- Lifts one corner of a 73 g toy quadcopter: 18 g of thrust in hover, as much as the motor allows at full throttle.
- Turns anticlockwise seen from above, and must stand 27,000 rpm. The motor gives 1.0 mN·m steadily and 1.4 at peak.
- Datum: the motor's front face, looking down; distances are below it.
- Shaft: 1 mm, plain, ends at 5 mm. The motor's nose is 2.5 mm across and 0.5 high.
- A fixed ring round the shaft, 10.7 mm outside and 5.5 inside, ends at 1 mm.
- A guard's edge is 27.2 mm from the axis at its tip, seen from above. It lies some 10 mm above the motor's face, so it does not screen the blades from the side.
- Folded, a flat wall lies at 5.7 mm, from 11 mm off the axis outward; beyond 24 mm it rises toward the blades, to 4.4 mm at 26.5 mm off the axis. No blade may touch it at any angle.
- Folded, the neighbouring propellers' discs cross this one's, from 15 mm off the axis outward.
- Children's toy: it will hit fingers and furniture, and must come off for replacement.
- 200,000 a year.

Room sets the diameter: 53 mm keeps the tips 0.7 mm inside the guard's edge, seen from above. Two blades are enough, and by calculation they give 22 g at 24,000 rpm for 1.2 mN·m, so hover needs just under 22,000.

The pitch falls from 26 degrees at 7 mm radius to 12 at the tip, because the tip moves faster. The chord is widest, 7.9 mm, at 16 mm radius. The blades' mean plane is 3.6 mm below the motor's face; the steepest part that passes the folded wall still clears it by 0.3 mm, and the tips clear its rising part by 0.2 mm. Neighbouring propellers can foul each other when folded, so the blades must be turned along the arms first.

Polypropylene bends in a knock where a stiffer plastic would chip, and it moulds in one shot. Blades are 0.85 mm thick in the middle and 0.5 at the edges, which are blunt for fingers. The guard is some 14 mm above them, so from the side only the blunt edges and the soft plastic spare a finger. At 27,000 rpm a blade of about 0.11 g pulls with 13 N, or some 6 MPa at its root.

The hub is a press fit, 0.97 mm on the 1 mm shaft, with a flared mouth. Its bore is blind, so thrust keeps the shaft on the floor.

The model, in FreeCAD:

```python
"""Propeller CCW.

The origin is on the axis at the hub's top, 1 mm below the motor's front face, and +Z points up to the motor.
MOTOR_Z and HUB_Z are heights on the quadcopter's arm; only their difference counts here.
"""

import math

import FreeCAD as App
import Part
from FreeCAD import Vector


def sin(degrees):
    return math.sin(math.radians(degrees))


def cos(degrees):
    return math.cos(math.radians(degrees))


SHAFT_OUT = 5
MOTOR_Z = 20.2  # front face of the can
PROP_D = 53
HUB_D, HUB_L, HUB_BORE = 3.4, 4.8, 0.97  # the bore comes off a ground core pin, and the thrust keeps the shaft on its floor
HUB_Z, BLADE_DROP = 19.2, 2.6  # top of the hub; the blades lie that far under it
BLADE_T, BLADE_EDGE = 0.85, 0.5
BLADE = [(1, 2.2, 22), (4, 3.8, 24), (7, 5.5, 26), (11, 7.1, 23), (16, 7.9, 18), (21, 7.4, 15), (24.5, 5.8, 13), (PROP_D / 2, 2.8, 12)]  # radius, chord in plan, and pitch angle


def post(at, d, z0, z1, taper):
    """A boss or core pin of diameter d at z1 that thickens toward z0."""
    root = d / 2 + abs(z1 - z0) * sin(taper) / cos(taper)
    return Part.makeCone(root, d / 2, abs(z1 - z0), Vector(*at, z0), Vector(0, 0, z1 - z0))


def blade_line(chord, pitch):
    """Leading edge, crown and trailing edge of a blade's mean line, as (y, z)."""
    rise = chord / 2 * sin(pitch) / cos(pitch)
    return (chord / 2, rise - BLADE_DROP), (0, 0.05 * chord - BLADE_DROP), (-chord / 2, -rise - BLADE_DROP)


def blade_section(radius, chord, pitch):
    nose, crown, tail = blade_line(chord, pitch)
    faces = [[Vector(radius, y, z + side * t / 2 / cos(pitch)) for (y, z), t in ((nose, BLADE_EDGE), (crown, BLADE_T), (tail, BLADE_EDGE))] for side in (1, -1)]
    return Part.Wire([Part.Arc(*faces[0]).toShape(), Part.LineSegment(faces[0][2], faces[1][2]).toShape(),
                      Part.Arc(*faces[1][::-1]).toShape(), Part.LineSegment(faces[1][0], faces[0][0]).toShape()])


def make_propeller_ccw():
    blade = Part.makeLoft([blade_section(*row) for row in BLADE], True, False, False, 8)
    upper = post((0, 0), HUB_D - 0.1, -BLADE_DROP, 0, 1)
    lower = post((0, 0), HUB_D - 0.1, -BLADE_DROP, -HUB_L, BLADE_DROP / (HUB_L - BLADE_DROP))
    rim = [e for e in lower.Edges if abs(e.CenterOfMass.z + HUB_L) < 0.01]
    lower = lower.makeChamfer(0.4, rim)
    propeller = upper.fuse(lower)
    propeller = propeller.fuse([blade, blade.rotated(Vector(0, 0, 0), Vector(0, 0, 1), 180)]).removeSplitter()
    bore_depth = HUB_Z - MOTOR_Z + SHAFT_OUT
    propeller = propeller.cut(Part.makeCylinder(HUB_BORE / 2, bore_depth, Vector(0, 0, -bore_depth)))
    return propeller.cut(Part.makeCone(HUB_BORE / 2, HUB_BORE / 2 + 0.3, 0.3, Vector(0, 0, -0.3)))


result = make_propeller_ccw()
Part.show(result)
```
